- The axle of one planet gear, held at both ends in a carrier.
- Two walls stand 17.3 mm apart, face to face. Each has a 9 mm hole: the front one blind and 10 mm deep, the rear one open. The rear wall is a separate plate, pressed over the pins and screwed on once the gears are in place.
- Needles in a cage of 15 mm bore and 16 mm width run directly on the pin.
- Between cage and wall on each side lies a loose washer, 0.5 mm thick with a 10.2 mm bore, which the pin must keep in place.
- Load at mid-length: 1,400 N rated at 1,050 rpm, 4,390 N in an emergency stop.
- The pin must not turn or creep in the walls, and is pressed in from the rear.
- Runs in grease up to 90 °C. Yearly need: 15,000.

Since the needles roll on the pin itself, it has to be as hard as a bearing ring: 100Cr6, turned from bar, hardened through to 60 HRC and ground.

The race is 15 mm across and 16.1 mm long. With both washers that makes 17.1 mm, so 0.2 mm stays free between the walls. The ends step down to 9.015 mm for a light press in the 9 mm holes. The steps trap the washers, whose 10.2 mm bore cannot pass the race.

A 4 mm hole runs right through and lets the air out of the blind hole as the pin goes home. In an emergency, evenly shared, each end carries 2,190 N on the remaining 51 mm², only 43 MPa of shear; if the rear wall's screws slip, the front end takes more, and bending too. Race, shoulders and both ends are ground in one holding, because any offset between them goes straight into the gear mesh. Both ends are alike, so the pin fits either way round.

The model, in build123d:

```python
"""Planet pin."""

from functools import cache
from build123d import *

FACE_W = 16
NEEDLE_CAGE = (15, 20, 16)
LIGHT_PRESS = 0.015
EDGE = 0.3
LEAD_IN = 0.5
CORNER_R = 0.5
PIN_HOLE_D = 9
PIN_D, PIN_RACE_L, STUB_D, STUB_L = NEEDLE_CAGE[0], FACE_W + 0.1, PIN_HOLE_D + LIGHT_PRESS, 9  # both ends alike
PIN_L = PIN_RACE_L + 2 * STUB_L
PIN_VENT_D = 4  # lets the air out of the blind hole
PIN_OUTSIDE = [
    (STUB_D, 0, "C", LEAD_IN), (STUB_D, STUB_L, "R", CORNER_R), (PIN_D, STUB_L, "C", EDGE),
    (PIN_D, PIN_L - STUB_L, "C", EDGE), (STUB_D, PIN_L - STUB_L, "R", CORNER_R), (STUB_D, PIN_L, "C", LEAD_IN)]


def half_section(corners):
    """The closed outline of a turned body, right of its axis."""
    with BuildSketch(Plane.XZ) as section:
        points = [(c[0] / 2, c[1]) for c in corners]
        clockwise = sum(a[0] * b[1] - b[0] * a[1] for a, b in zip(points, points[1:] + points[:1])) < 0
        Polygon(*(points[::-1] if clockwise else points), align=None)
        for d, z, kind, size in (c for c in corners if len(c) == 4):
            corner = section.vertices().sort_by_distance((d / 2, z, 0))[0]
            chamfer(corner, size) if kind == "C" else fillet(corner, size)
    return section.sketch


def solid_section(outside):
    return half_section([(0, outside[0][1]), *outside, (0, outside[-1][1])])


@cache
def make_planet_pin():
    with BuildPart() as pin:
        revolve(solid_section(PIN_OUTSIDE), Axis.Z)
        Hole(PIN_VENT_D / 2)
    return pin.part


result = make_planet_pin()
```
